Two jaws of a small gripper swing in a fork that is open at the front. A cover is needed there, against chips and fingertips. y runs from the centreline, z up from the mounting face.

- The body's front is flat for 22 mm across and 21.3 mm high, less a 0.2 mm chamfer at top and bottom; the fork's mouth is from z = 6.5 to 13.5.
- M2 threads at (y, z) = (-7.5, 3.6) and (7.5, 17.4), one in each cheek of the fork.
- Switch leads come out of a channel in the top, 9.3 mm wide and 4.3 mm deep.
- Jaw bars pass at y = ±13 when parallel. They swing outward to open and 2.7° inward to close fully, about pivots 8.7 mm behind the body's front. Gripped parts may come close in front, so nothing should stick out.
- Removed for repairs; 800 a year.

Chips and frequent handling call for something thin that doesn't rust or dent, so the cover is 304 stainless sheet, 1.21 mm thick. It is laser cut, then drilled and countersunk in a jig and tumbled. At this volume a stamping tool isn't worth making.

It covers the flat, 22 mm wide, and at 21.1 mm high stays 0.1 mm inside the body's top and bottom faces, reaching 0.1 mm over each chamfer. That leaves 2 mm to each jaw bar when parallel. Fully closed, the bars lean in by (8.7 + 1.21) × tan 2.7° = 0.5 mm at the plate's front, which leaves 1.5 mm.

A notch 7.8 mm wide lets the leads out. It is narrower than the channel, so the plate covers the channel's side edges at the exit. The corners are rounded to 0.3 mm.

Two countersunk M2 screws keep the front smooth. With one in each cheek, the plate also ties the open end of the fork together.

The part in FreeCAD (millimetres):

```python
"""Front plate, lying on its back: x and y here are the brief's y and z, and z runs forward from the body's front."""

import FreeCAD as App
import Part
from FreeCAD import Vector

BODY_H = 21.3
CHANNEL_DEPTH = 4.3
PLATE_W, PLATE_T, PLATE_INSET, PLATE_R, NOTCH_W = 22, 1.21, 0.1, 0.3, 7.8
PLATE_SCREWS = [(-7.5, 3.6), (7.5, 17.4)]  # (y, z), one in each cheek
PLATE_HOLE = 2.8
PLATE_SEAT_D = 4.5


def countersunk(shape, top, d, mouth, depth=None):
    """A chamfered hole down from top; without a depth, the chamfer alone."""
    sink = (mouth - d) / 2
    shape = shape.cut(Part.makeCone(d / 2, mouth / 2, sink, top - Vector(0, 0, sink)))
    if depth:
        shape = shape.cut(Part.makeCylinder(d / 2, depth, top - Vector(0, 0, depth)))
    return shape


def plate_outline():
    x, notch_x = PLATE_W / 2, NOTCH_W / 2
    bottom, top = PLATE_INSET, BODY_H - PLATE_INSET
    notch_y = BODY_H - CHANNEL_DEPTH
    points = [
        Vector(-x, bottom, 0),
        Vector(x, bottom, 0),
        Vector(x, top, 0),
        Vector(notch_x, top, 0),
        Vector(notch_x, notch_y, 0),
        Vector(-notch_x, notch_y, 0),
        Vector(-notch_x, top, 0),
        Vector(-x, top, 0),
    ]
    return Part.Face(Part.makePolygon(points + points[:1]))


plate = plate_outline().extrude(Vector(0, 0, PLATE_T))
corners = [e for e in plate.Edges if e.BoundBox.ZLength > PLATE_T / 2]
plate = plate.makeFillet(PLATE_R, corners)
for x, y in PLATE_SCREWS:
    plate = countersunk(plate, Vector(x, y, PLATE_T), PLATE_HOLE, PLATE_SEAT_D, PLATE_T)

result = plate.removeSplitter()
Part.show(result)
```
